A loose heat sink lies on the roof of a port shell and must be pressed down on the module inside. Two of these springs do it, 400,000 a year.

Heights are from the circuit board, widths from the port's centreline.

- Shell: side walls' outer faces at 11.69 mm, roof's top at 10.3 mm.
- Heat sink: the surface to press is at 11.3 mm, at the bottom of a crosswise channel 5.6 mm wide. The channel is open at the top, and open right through beyond 10.7 mm.
- Hooks: one level tab on each wall, 2.2 mm wide, standing out 0.78 mm, underside at 5.93 mm.
- Motion: each module lifts the sink 0.3 mm, at worst 0.6 mm, and the sink must return fully.
- Force: 7.5 to 15 N from each spring.
- Ceiling: 14.47 mm.

It goes on from above, by hand or machine, without tools or loose parts.

The spring is a bridge over the sink that snaps onto the two hooks. It is stamped and formed from 0.3 mm 301 spring strip, 4.6 mm wide, which leaves 0.5 mm at each side of the channel.

Its middle lies flat on the sink and its shoulders rise 1.2 mm, so only the middle presses. Bends have a 1.2 mm inner radius, four thicknesses, to keep hard strip from cracking.

At 15 N, with the feet taken as hinged, the bending moment is 7.5 × (11.8 − 3.1) = 65 N·mm. On 4.6 × 0.3² / 6 = 0.069 mm³ that gives about 950 MPa, so the strip must be full hard and has little to spare. The preload comes from bending the strap further than it sits, and has to be measured.

Each leg has a 2.7 x 1.4 mm window whose lower edge catches under the hook. The feet flare outwards past the hook's tip, so a push from above spreads them.

The part in FreeCAD (millimetres):

```python
"""Spring strap."""

import math

import FreeCAD as App
import Part
from FreeCAD import Vector

PORT_W = 22.88
PORT_H = 9.8
WALL = 0.25
CAGE_W = PORT_W + 2 * WALL
CAGE_H = PORT_H + 2 * WALL
HOOK_Z, HOOK = 5.6, (2.2, 0.9)
RIDER_BASE = 1
STRAP_T, STRAP_R, STRAP_W, STRAP_FLAT, STRAP_SLOPE, STRAP_BOW = 0.3, 1.2, 4.6, 3.1, 5.6, 1.2
STRAP_FOOT, FLARE, TOE_IN = 2.6, (0.9, 1.8), 0.25


def strip(points, thickness, radius):
    """The section of a bent strip, from the corners of its middle line and one inner radius."""
    points = [Vector(0, *p) for p in points]
    runs = [(b - a).normalize() for a, b in zip(points, points[1:])]
    normals = [Vector(0, -d.z, d.y) for d in runs]
    middle = radius + thickness / 2

    def side(offset):
        """The two ends of one side of the strip, and the start, middle and end of each bend's arc."""
        arcs = []
        for i, corner in enumerate(points[1:-1]):
            before, after = runs[i], runs[i + 1]
            half_angle = before.getAngle(after) / 2
            setback = middle * math.tan(half_angle)
            inward = (after - before).normalize()
            centre = corner + inward * (middle / math.cos(half_angle))
            start = corner - before * setback + normals[i] * offset
            end = corner + after * setback + normals[i + 1] * offset
            arcs.append((start, centre - inward * (start - centre).Length, end))
        return points[0] + normals[0] * offset, arcs, points[-1] + normals[-1] * offset

    first, arcs, last = side(thickness / 2)
    back_first, back_arcs, back_last = side(-thickness / 2)
    section = []
    here = first
    for start, mid, end in arcs:
        section += [Part.LineSegment(here, start), Part.Arc(start, mid, end)]
        here = end
    section += [Part.LineSegment(here, last), Part.LineSegment(last, back_last)]
    here = back_last
    for start, mid, end in reversed(back_arcs):
        section += [Part.LineSegment(here, end), Part.Arc(end, mid, start)]
        here = start
    section += [Part.LineSegment(here, back_first), Part.LineSegment(back_first, first)]
    return Part.Face(Part.Wire([curve.toShape() for curve in section]))


def mirrored(half):
    """A symmetric run of points from its right half."""
    return [(-u, v) for u, v in reversed(half)] + half


low, y = CAGE_H + RIDER_BASE + STRAP_T / 2, (CAGE_W + STRAP_T) / 2
bow = [(STRAP_FLAT, low), (STRAP_FLAT + STRAP_SLOPE, low + STRAP_BOW), (y + TOE_IN, low + STRAP_BOW)]
feet = [(y, STRAP_FOOT + FLARE[1]), (y + FLARE[0], STRAP_FOOT)]  # the flared feet ride over the hooks
section = strip(mirrored(bow + feet), STRAP_T, STRAP_R)
strap = section.translated(Vector(-STRAP_W / 2, 0, 0)).extrude(Vector(STRAP_W, 0, 0))

# windows for the cage's hooks
window_w, window_h = HOOK[0] + 0.5, HOOK[1] + 0.5
windows = Part.makeBox(
    window_w,
    2 * CAGE_W,
    window_h,
    Vector(-window_w / 2, -CAGE_W, HOOK_Z + (HOOK[1] - WALL) / 2),
)
windows = windows.makeFillet(0.2, [e for e in windows.Edges if e.BoundBox.YLength > CAGE_W])

result = strap.cut(windows)
Part.show(result)
```
